Lower part of a walking toy's foot, which slides forward on rollers. 200,000 a year.

Datum: floor, on the foot's middle plane; x sideways, y back, z up, in mm.

- Leg: Ø2 × 26 pin at y −3, z 30; its walls start at x ±6.4.
- Levelling link, 7.2 wide: Ø2 × 12 pin at y 9, z 30.
- Rollers Ø10 × 14 on Ø2 × 18 axles at y −30 and 21.8, z 5.
- Pawl: Ø2 journals out to x ±8.9, at y −20.5, z 10.
- Cover: two bosses end at z 9, at y −41 and 3, with Ø4.2 spigots 1.2 long and Ø1.85 bores for Ø2.3 × 8 self-tapping screws with Ø4.4 heads. It closes the foot from above and keeps axles and pawl down.
- The other foot's centre is 55 away.
- Load: 30 N forward or back at the leg's pin.
- The heel must catch the toy at about 10° of backward lean.

Rollers and pawl drop in from above, so the base is an open ABS tray: a 1.3 mm sole, 1.5 mm off the floor, with side walls 2.2 mm thick at the root. It is about 49 mm wide, which leaves 6 mm between the feet.

Axles and pawl lie in notched cradles that are open upward, and the rollers reach the floor through windows of 14.4 × 10 mm.

Two lugs carry the leg's and the link's pins, 0.3 mm beside the link and 0.4 from the leg. Above z 14 a gap divides each into two fingers. The front pair takes the 30 N: 30 × 16 / (2 × 2.1 × 6²/6) = 19 MPa. Slides in the mould form the pin holes.

Screws enter the cover's bosses from below, through Ø6.8 tubes. A rounded bead under the heel, 1 mm off the floor and 5.6 behind the rear axle, touches down at about atan(1/5.6) = 10°.

The part in CadQuery (millimetres):

```python
"""Foot base."""

import math
import cadquery as cq

WALL = 1.3
CORE = 0.6
ROUND = WALL / 2  # the radius in the corners between walls
CLEAR = 2.6
SPIGOT = 4.2
SPIGOT_LONG = 1.2
WELL = 4.8
TUBE = 6.8
SEAT = SPIGOT_LONG + 1.5  # from the end of the tube to the screw's head
PIN = 2
SLIP = 0.1
SOCKET_PLAY = 0.16
HIP_Y = -3
ANKLE_Z = 30
LINK_Y = 9
ANKLE = (HIP_Y, ANKLE_Z)
LINK_FOOT = (LINK_Y, ANKLE_Z)
LUG_IN = 3.9
LUG_OUT = 6


def slope(degrees):
    return math.tan(math.radians(degrees))


def flipped(points):
    """The same points on the other side of x = 0, in the opposite order."""
    return [(-p[0], *p[1:]) for p in reversed(points) if p[0]]


def both(points):
    """A symmetric outline from its right half."""
    return [*points, *flipped(points)]


def hull(points):
    """The convex solid over points."""
    points = [cq.Vector(*p) for p in points]
    count = len(points)
    sides = {}
    for i in range(count):
        for j in range(i + 1, count):
            for k in range(j + 1, count):
                normal = (points[j] - points[i]).cross(points[k] - points[i]).normalized()
                gaps = [normal.dot(p - points[i]) for p in points]
                if max(gaps) < 1e-6 or min(gaps) > -1e-6:
                    corners = tuple(n for n, gap in enumerate(gaps) if abs(gap) < 1e-6)
                    sides[corners] = normal if max(gaps) < 1e-6 else normal * -1
    faces = []
    for corners, normal in sides.items():
        ring = [points[n] for n in corners]
        middle = sum(ring, cq.Vector(0, 0, 0)) * (1 / len(ring))
        u = (ring[0] - middle).normalized()
        v = normal.cross(u)
        ring.sort(key=lambda p: math.atan2((p - middle).dot(v), (p - middle).dot(u)))
        faces.append(cq.Face.makeFromWires(cq.Wire.makePolygon(ring, close=True)))
    return cq.Solid.makeSolid(cq.Shell.makeShell(faces))


def facets(corners, edge):
    """A faceted half body over its corners, with edges rounded to the radius edge. Corners at z = 0 are its rim."""
    low, high = ([pick(p[i] for p in corners) for i in range(3)] for pick in (min, max))
    span = [(low[0] + edge, high[0] - edge), (low[1] + edge, high[1] - edge), (-0.3, high[2] - edge)]
    core = [[a + (b - a) * (p[i] - low[i]) / (high[i] - low[i]) for i, (a, b) in enumerate(span)] for p in corners]
    skin = hull(core).shell([], edge, 1e-6)
    return cq.Solid.makeSolid(max(skin.Shells(), key=lambda s: s.Area()))


def inside(outline, by):
    """The anticlockwise outline drawn in by that much."""
    points = [cq.Vector(*p) for p in outline]
    sides = [cq.Vector(a.y - b.y, b.x - a.x).normalized() for a, b in zip(points, points[1:] + points[:1])]
    return [(p + (a + b) * (by / (1 + a.dot(b)))).toTuple()[:2] for p, a, b in zip(points, sides[-1:] + sides, sides)]


def pad(x0, x1, y0, y1, z0, z1, draft=0.0):
    """A rectangular rib, pad or pocket; it narrows from z0 to z1 by the draft."""
    wide, deep = abs(x1 - x0), abs(y1 - y0)
    start = cq.Workplane("XY", origin=((x0 + x1) / 2, (y0 + y1) / 2, z0)).rect(wide, deep)
    if not draft:
        return start.extrude(z1 - z0)
    less = 2 * abs(z1 - z0) * slope(draft)
    return start.workplane(offset=z1 - z0).rect(wide - less, deep - less).loft(ruled=True)


def post(at, d, z0, z1, draft):
    """A boss, pin or hole that is d across at z0, and narrows toward z1 by the draft."""
    plane, long = cq.Plane((*at, z0), (0.6, 0.8, 0), (0, 0, z1 - z0)), abs(z1 - z0)
    return cq.Solid.makeCone(d / 2, d / 2 - long * slope(draft), long).moved(plane.location)


def below(z):
    return pad(-450, 450, -450, 450, z - 100, z)


SOLE, SOLE_Z = both([(12.6, -51.8), (17.2, -45.6), (23.2, -20), (24.2, 0), (23.7, 29.4)]), 1.5
FLOOR_Z, RIM, SOLE_EDGE = SOLE_Z + WALL, 2.2, 1.1  # the top of the sole plate, the side wall at its root, and the radius on its edges
TOE_CAP = both([(12.6, -51.8, 0), (17.5, -45.6, 0), (18.5, -41.5, 0), (12.2, -51.2, 8.4), (16.9, -45.3, 8.6), (17.7, -42.1, 8.6)])
ARCH = both([(17.2, -44.5, 0), (23.3, -20, 0), (24.4, 2.6, 0), (16.7, -44, 8.4), (20.8, -26, 21.5), (21.5, -22.5, 21.2), (23.5, -1, 12.7)])
HEEL = both([(24.2, -1, 0), (23.8, 29.4, 0), (23, 15, 19.2), (22.9, 23, 19.3), (22.9, 28.4, 15.8)])
SKID_Y, SKID_HALF, SKID_R, SKID_Z = 27.4, 19, 2.4, 1  # a rounded bead under the heel rides over the floor, and catches the robot when it leans back
SOLE_GROOVES = [(17.8, -44.2, 10), (20.4, -32.2, 8), (21.9, -26, 9.4), (23.3, -19.6, 11)]  # x, y, and how high they run
FOOT_SCREWS, FOOT_JOINT = [(0, -41), (0, 3)], 9
ROLLER_D = 10
ROLLER_HALF = 7
CRADLE_IN = 7.3
CRADLE_OUT = 8.9
FRONT_AXLE, REAR_AXLE, PAWL_AXIS = (-30, ROLLER_D / 2), (21.8, ROLLER_D / 2), (-20.5, 10)  # the rear roller lies as far back as the heel allows
LUG_FRONT, LUG_BACK, LUG_TOP = HIP_Y - 3, LINK_Y + 3, ANKLE_Z + 3


def well(at):
    """A well for the head, a hole for the shank and a socket for the other half's spigot, for a screw that goes in from the sole."""
    socket = (SPIGOT + SOCKET_PLAY) / 2
    profile = [(-1, 0), (-1, socket), (SPIGOT_LONG, socket), (SPIGOT_LONG, CLEAR / 2), (SEAT, CLEAR / 2), (SEAT, WELL / 2), (45, WELL / 2 + 42 * slope(CORE)), (45, 0)]
    return (
        cq.Workplane("XZ", origin=(*at, 0))
        .polyline([(r, FOOT_JOINT - s) for s, r in profile])
        .close()
        .revolve(360, (0, 0, 0), (0, 1, 0))
    )


def notch(y, z, wide):
    """An open notch along x with a round bottom."""
    return (
        cq.Workplane("YZ", origin=(-12, 0, 0))
        .moveTo(y - wide / 2, z + 3)
        .lineTo(y - wide / 2, z)
        .threePointArc((y, z - wide / 2), (y + wide / 2, z))
        .lineTo(y + wide / 2, z + 3)
        .close()
        .extrude(24)
    )


pocket = (
    cq.Workplane("XY", origin=(0, 0, FLOOR_Z))
    .polyline(inside(SOLE, RIM))
    .close()
    .workplane(offset=30 - FLOOR_Z)
    .polyline(inside(SOLE, RIM - (30 - FLOOR_Z) * slope(CORE)))
    .close()
    .loft(ruled=True)
    .edges()
    .fillet(ROUND)
)

toe_cap, arch, heel = (facets(corners, SOLE_EDGE) for corners in (TOE_CAP, ARCH, HEEL))
base = cq.Workplane(obj=toe_cap.fuse(arch, heel).clean()).cut(below(SOLE_Z)).cut(pocket)
for x, y, high in both(SOLE_GROOVES):
    base = base.cut(post((x, y), 1.6, 0, high, 1))

skid = (
    cq.Workplane("YZ", origin=(-SKID_HALF, 0, 0))
    .center(SKID_Y, SKID_Z + SKID_R)
    .circle(SKID_R)
    .extrude(2 * SKID_HALF)
    .intersect(below(SOLE_Z + 0.1))
)
base = base.union(skid)

for s in (1, -1):
    base = base.union(pad(s * (LUG_IN + 0.05), s * (LUG_OUT - 0.05), LUG_FRONT + 0.05, LUG_BACK - 0.05, LUG_TOP, SOLE_Z + 0.5, -CORE))  # ankle lugs
    for (y, z), long, top, wide in (
        (FRONT_AXLE, 4.5, PIN / 2, PIN + 0.04),
        (REAR_AXLE, 4, PIN / 2, PIN + 0.04),
        (PAWL_AXIS, 3.2, PIN / 2 + 0.1, PIN + 0.3),
    ):  # cradles with open notches
        cradle = pad(s * CRADLE_IN, s * CRADLE_OUT, y - long, y + long, z + top, SOLE_Z + 0.5, -CORE)
        base = base.union(cradle.cut(notch(y, z, wide)))
    for y, z in (FRONT_AXLE, REAR_AXLE):  # end stops for the axles
        base = base.union(pad(s * (CRADLE_OUT + 0.25), s * (CRADLE_OUT + 1.5), y - 2.5, y + 2.5, z + 0.5, SOLE_Z + 0.5, -CORE))
        base = base.union(pad(s * (CRADLE_OUT - 0.5), s * (CRADLE_OUT + 0.5), y - 2.4, y + 2.4, SOLE_Z + 0.5, z - 1.2))

for at in FOOT_SCREWS:
    base = base.union(post(at, TUBE, FOOT_JOINT, SOLE_Z + 0.5, -CORE))
base = base.union(pad(-LUG_IN - 0.5, LUG_IN + 0.5, FOOT_SCREWS[1][1] - 2.4, FOOT_SCREWS[1][1] + 2.4, FOOT_JOINT - 0.2, SOLE_Z + 0.5, -CORE))  # ties the rear tube to the lugs

for y, _ in (FRONT_AXLE, REAR_AXLE):  # windows for the rollers
    base = base.cut(pad(-ROLLER_HALF - 0.2, ROLLER_HALF + 0.2, y - ROLLER_D / 2, y + ROLLER_D / 2, 0, FLOOR_Z + 0.1))
base = base.cut(pad(-LUG_OUT - 1, LUG_OUT + 1, HIP_Y + 3, LINK_Y - 3, 14, LUG_TOP + 1, -CORE))  # between the two pins
for at in FOOT_SCREWS:
    base = base.cut(well(at))
pins = cq.Workplane("YZ", origin=(-8, 0, 0)).pushPoints([ANKLE, LINK_FOOT]).circle((PIN + SLIP) / 2).extrude(16)
base = base.cut(pins)  # the leg halves shut the pins in

result = base
```
